Front half of a lobby robot's chest cover. Heights are from the floor; x and y from the robot's upright axis, front −y.
- Meets the rear half at y = 0, and a hip whose top is at 919.
- Covers a frame reaching x ±98, y −44, up to 1,159, with a front flange at y −70 up to 1,139.
- On the frame stand the neck's servo, at x 37 to 83 and y ±14, and its bearing housing, 52 across, both up to 1,193.
- Shoulder rings, 94 across, leave sideways at height 1,125.
- A neck flange, 46 across, turns at 1,201 to 1,207.
- A tablet bracket's foot, 44 wide and 58 high, is bolted to the front flange at height 1,087. It must come off with the chest in place.
- Two M4 screws at x ±15, height 1,130, with 7 mm heads, bear on a block behind the cover.
- The arms leave x ±140.
- Carries no load but hands. Human-looking, matt. 100 a year.

This is a large, curved cover without structural load, needed a hundred times a year. Vacuum forming in ABS suits that: one simple tool, then routing, drilling and paint. The sheet stretches to about 1.6 times its area, so the 3 mm wall drawn here takes 5 mm sheet; 3 mm sheet would end near 1.9 mm.

The chest is widest at y = 0, where the halves meet, so the shell opens towards the seam and leaves its tool without undercuts. It is 250 mm wide and 91 mm deep at its fullest, and tapers to the waist and shoulders. The edge stops 0.4 mm short of the seam's plane and 1 mm above the hip.

The openings follow the neighbours:
- 96 mm for the shoulder rings, 1 mm clear all round;
- 50 mm for the neck flange, 2 mm clear;
- a 52 × 64 window, through which the bracket's foot comes off;
- two 9 mm holes that let the screw heads through to the block, so they never squeeze the ABS.

The model, in build123d:

```python
"""Chest front."""

import math
from functools import cache
from itertools import accumulate
from build123d import *

LEFT = (1, 0, 0)
RIGHT = (-1, 0, 0)
FRONT = (0, -1, 0)
BOTH = (1, -1)
BODY_WALL = 3
SEAM = 0.4
WAIST_Z = 919
CHEST = ((905, 76, 68, 68, 2.1), (920, 84, 72, 72, 2.1), (945, 98, 77, 76, 2.2), (985, 113, 84, 81, 2.4), (1035, 124, 90, 86, 2.6), (1100, 125, 91, 88, 2.7),
         (1150, 123, 85, 82, 2.7), (1178, 117, 74, 71, 2.7), (1193, 103, 59, 57, 2.6), (1199, 82, 38, 38, 2.4), (1201, 45, 8, 8, 2))
NECK_HOLE = 50
RING_D = 94
COLLAR_Z = 1203
SHOULDER_Z = 1125
FRONT_FLANGE_Y = -70
CHEST_BOLT_X = 15
CHEST_FRONT_Z = 1130
FOOT_Z = 1087
FOOT_WINDOW = (52, 64, 5)


def facing(way, *points):
    """Places whose +z points that way."""
    return [Location(Plane(origin=p, z_dir=way)) for p in points]


def holes(places, d, depth):
    """Holes from each place along its -z."""
    with Locations(*places):
        Cylinder(d / 2, depth, align=(Align.CENTER, Align.CENTER, Align.MAX), mode=Mode.SUBTRACT)


def pegs(places, d, height, mode=Mode.ADD):
    """Round bosses from each place along its +z."""
    with Locations(*places):
        Cylinder(d / 2, height, align=(Align.CENTER, Align.CENTER, Align.MIN), mode=mode)


def block(xs, ys, zs, mode=Mode.ADD):
    """A box between two limits on each axis."""
    with Locations(tuple(sum(v) / 2 for v in (xs, ys, zs))):
        Box(*(abs(v[1] - v[0]) for v in (xs, ys, zs)), mode=mode)


def outline(*corners):
    """A face through corners (x, y), or (x, y, radius) where they are round."""
    face = Face(Wire.make_polygon([c[:2] for c in corners]))
    for x, y, *radius in corners:
        if radius:
            face = face.fillet_2d(radius[0], [face.vertices().sort_by_distance((x, y, 0))[0]])
    return face if face.normal_at().Z > 0 else -face


@cache
def smooth(rows, count):
    """So many rows at even steps, on curves through the given ones that never overshoot them."""
    rows = [(*r, 0)[:6] for r in rows]
    steps = [math.hypot(b[0] - a[0], max(abs(v - u) for u, v in zip(a[1:4], b[1:4]))) for a, b in zip(rows, rows[1:])]
    rates = [[(v - u) / h for u, v in zip(a, b)] for a, b, h in zip(rows, rows[1:], steps)]
    slopes = [rates[0], *([2 * p * q / (p + q) if p * q > 0 else 0 for p, q in zip(a, b)] for a, b in zip(rates, rates[1:])), rates[-1]]
    starts, out = [0, *accumulate(steps)], []
    for s in (starts[-1] * i / (count - 1) for i in range(count)):
        k = min(sum(s >= start for start in starts[1:]), len(steps) - 1)
        t, h = (s - starts[k]) / steps[k], steps[k]
        out.append([(1 + 2 * t) * (1 - t) ** 2 * a + t * (1 - t) ** 2 * h * p + t * t * (3 - 2 * t) * b + t * t * (t - 1) * h * q
                    for a, b, p, q in zip(rows[k], rows[k + 1], slopes[k], slopes[k + 1])])
    return out


def skin_point(row, angle, nose=None):
    """The point of a row's section at this angle from +x."""
    z, half, front, back, n, middle = row
    c, s = math.cos(math.radians(angle)), math.sin(math.radians(angle))
    full = (abs(c) ** n + abs(s) ** n) ** (-1 / n)
    x, y = half * full * c, (back if s > 0 else front) * full * s
    if nose and s < 0:
        y -= nose[1] * math.exp(-((x / nose[2]) ** 2) - ((z - nose[0]) / nose[3]) ** 2)
    return Vector(middle + x, y, z)


@cache
def body(rows, inset=0.0, count=16, around=24, nose=None):
    """A smooth solid lofted through the rows, less inset all round."""
    grid = [[skin_point(row, 45 + 360 * k / around, nose) for k in range(around)] for row in smooth(rows, count)]
    sections = []
    for ring, below, above in zip(grid, grid[:1] + grid, grid[1:] + grid[-1:]):
        points = [p - (ring[(k + 1) % around] - ring[k - 1]).cross(above[k] - below[k]).normalized() * inset for k, p in enumerate(ring)]
        if ring is below or ring is above:
            points = [Vector(p.X, p.Y, sum(q.Z for q in points) / around) for p in points]
        sections.append(Wire([Edge.make_spline(points, periodic=True, parameters=list(range(around + 1)))]))
    return Solid.make_loft(sections)


def keep_half(side, z0, z1):
    """Trims a shell to its front (-1) or rear (1) half, between two heights."""
    block((-400, 400), (side * SEAM, side * 400), (z0, z1), Mode.INTERSECT)


ARMHOLES = [*facing(LEFT, (135, 0, SHOULDER_Z)), *facing(RIGHT, (-135, 0, SHOULDER_Z))]
CHEST_FRONT_BOLTS = facing(FRONT, *((i * CHEST_BOLT_X, FRONT_FLANGE_Y - 6, CHEST_FRONT_Z) for i in BOTH))


def ahead(face):
    """A sketch seen from the front (x across, y the height), set behind the robot to be extruded through it."""
    return Plane.XZ.offset(-300) * face


def rounded(width, height, corner, at=(0, 0)):
    return outline(*((at[0] + i * width / 2, at[1] + j * height / 2, corner) for i, j in ((1, 1), (-1, 1), (-1, -1), (1, -1))))


def chest_body(inset):
    return body(CHEST, inset, 26, 32)


def chest_half(side, bolts):
    with BuildPart() as p:
        add(chest_body(0))
        keep_half(side, WAIST_Z + 1, COLLAR_Z + 5)
        add(chest_body(BODY_WALL), mode=Mode.SUBTRACT)
        holes(ARMHOLES, RING_D + 2, 45)
        holes([Pos(0, 0, COLLAR_Z + 2)], NECK_HOLE, 12)
        pegs(bolts, 9, 50, Mode.SUBTRACT)  # the screws' heads pass through to their blocks
    return p.part


def foot_window():
    return rounded(*FOOT_WINDOW, (0, FOOT_Z))


with BuildPart() as p:
    add(chest_half(-1, CHEST_FRONT_BOLTS))
    extrude(ahead(foot_window()), 600, dir=FRONT, mode=Mode.SUBTRACT)

result = p.part
```
